An airship's crew needs a place under the nose for small trim weights. Design the base that holds them; a separate cap covers it.

Datum: the point where the pod's axis meets the skin, heights measured outward.

- Skin: soft coated cloth, rounded to a radius of 260 mm. A welded seam crosses the datum, 4 mm high and 0.4 mm thick.
- Weights: up to eight M12 washers, 24 mm outside, 13 mm bore, 2.5 mm thick, 50 g together. A rubber ring of 12 mm bore and 2 mm cord keeps them on.
- Cap: its mouth is 65.4 mm inside at height 4.5 and narrows by 3 degrees a side. It rests on the base at height 30.7, where an M3x6 screw on the axis holds it.

Every gram counts against lift. 100 a year, used indoors.

The base has to spread 50 g over soft cloth, straddle a seam and weigh little. I make it a thin dish, printed in PA12: at 100 a year a mould for this hollow shape doesn't pay.

- The dish is 0.8 mm thick, 64.8 mm across and curved to the skin's 260 mm, so it beds on both sides of the seam and can be taped on.
- A tunnel 2 mm wide and 4.5 mm high lets the seam pass. A rib encloses it and stiffens the dish.
- The post is 12.5 mm across, 0.5 mm less than the washers' bore. It is hollow, with a 1 mm wall.
- From the deck at height 7 to the post's top at 30.7 there are 23.7 mm. Eight washers and the ring take 22.
- The top has a 4 mm hole for a threaded insert.
- The rim, 7.5 mm high, centres the cap.

CAD program (build123d, mm):

```python
"""Ballast pod. A dish that lies on the nose and bridges the seam, with a hollow post for the trim weights."""

import math
from build123d import *

HULL_ARCS = [(260, 36), (670, 24), (1065, 18), (1470, 12), (2050, 12), (2290, 14)]  # radius and turn of each arc of the meridian
SEAM = 4  # welded flange round the upright middle plane
POD_D = 66
POD_HEIGHT = 34
CAP_WALL = 0.3
CAP_PLAY = 0.3
DIMPLE_DEPTH = 3
POD_WALL, POD_RIM, POD_DECK, POD_DISH, POD_POST_D, POD_POST_BORE = 0.8, 7.5, 7, 0.8, 12.5, 10.5
POD_SCREW_SEAT = POD_HEIGHT - DIMPLE_DEPTH
POD_POST_TOP = POD_SCREW_SEAT - CAP_WALL
WEIGHT_BORE = 13
INSERT_D, INSERT_LENGTH = 4, 4
LEAD_IN = 0.3
WEB = 1
HIGH = (Align.CENTER, Align.CENTER, Align.MAX)

nose, rim, deck, post = HULL_ARCS[0][0], POD_D / 2 - CAP_WALL - CAP_PLAY, WEIGHT_BORE / 2 + 1.5, POD_POST_D / 2
with BuildPart() as pod:
    with BuildSketch(Plane.XZ):
        with BuildLine():
            sag = lambda r, lift=0: (r, math.sqrt((nose + lift) ** 2 - r**2) - nose)
            ThreePointArc(sag(0), sag(POD_D / 4), sag(rim))
            Polyline(sag(rim), (rim, POD_RIM - LEAD_IN), (rim - LEAD_IN, POD_RIM), (rim - POD_WALL, POD_RIM), sag(rim - POD_WALL, POD_DISH))
            ThreePointArc(sag(rim - POD_WALL, POD_DISH), sag(POD_D / 4, POD_DISH), sag(deck, POD_DISH))
            Polyline(sag(deck, POD_DISH), (deck, POD_DECK), (post, POD_DECK), (post, POD_POST_TOP - 1), (post - 1, POD_POST_TOP), (0, POD_POST_TOP), (0, 0))
        make_face()
    revolve(axis=Axis.Z)
    with BuildSketch(Plane.XZ):
        end, low = sag(rim - POD_WALL / 2, POD_DISH - 0.1)
        Polygon((-end, low), (0, POD_DISH - 0.1), (end, low), (end, POD_DECK - 1.5), (-end, POD_DECK - 1.5), align=None)
    extrude(amount=1 + POD_DISH, both=True)
    with Locations((0, 0, SEAM + 0.5)):
        Box(POD_D + 2, 2, 10, align=HIGH, mode=Mode.SUBTRACT)  # tunnel for the seam
    with Locations((0, 0, POD_POST_TOP - 2 * INSERT_LENGTH - WEB)):
        Cylinder(POD_POST_BORE / 2, POD_POST_TOP, align=HIGH, mode=Mode.SUBTRACT)
    with Locations((0, 0, POD_POST_TOP)):
        Cylinder(INSERT_D / 2, 2 * INSERT_LENGTH, align=HIGH, mode=Mode.SUBTRACT)

result = pod.part
```
